In an ice cream kiosk, wafer cones wait in upright stacks, tip down, and are pulled out from below one by one. Design the guide for one stack.

1. Cones are 50 mm across the mouth. They must slide down freely and stay upright.
2. Heights are from the top of the soft retainer on which the guide stands. A clamp plate with a 60.2 mm hole surrounds it from 0 to 3, and a steel guide plate with a 60.8 mm hole from 363.5 to 365. The kiosk's roof begins at 435; over the row of three stacks it has a lidded opening with round ends, 196 mm long and 64 mm wide.
3. Neighbouring stacks stand 66 mm apart.
4. Staff must see from outside how many cones are left.
5. It carries its own weight and light knocks during refilling. It touches food and is wiped clean.
6. 720 a year.

Staff have to count cones through the wall, so the guide is clear: a sawn length of acrylic tube. At 60 mm outside it stands in the clamp plate with 0.1 a side, a gap that adhesive can fill. Extruded tube can run a few tenths over, though, and then it won't go in. So each length is tried in a 60.2 mm ring, and one that sticks has its lowest 3 mm sanded until it enters. In the upper plate it has 0.4 a side and slides in without force.

The wall is 2 mm, so the bore is 56. A 50 mm cone then has 3 mm all round: it drops freely but can't tip far. Neighbouring tubes keep 6 mm between them.

I cut it to 434 mm. It reaches almost to the roof, so cones enter it straight from above, and the last 1 mm takes up saw and assembly scatter. It has no holes or steps to catch crumbs.

CAD program (CadQuery, mm):

```python
"""Cone tube."""

import cadquery as cq

HEIGHT = 1500
PANE = 5
ROOF = HEIGHT - PANE
CONE_TUBE = 60
CONE_Z = (1058, 1425)

RETAINER_T = 2
CONE_LENGTH = ROOF - CONE_Z[0] - RETAINER_T - 1
outer = CONE_TUBE
inner = CONE_TUBE - 4

result = cq.Workplane("XY").circle(outer / 2).circle(inner / 2).extrude(CONE_LENGTH)
```
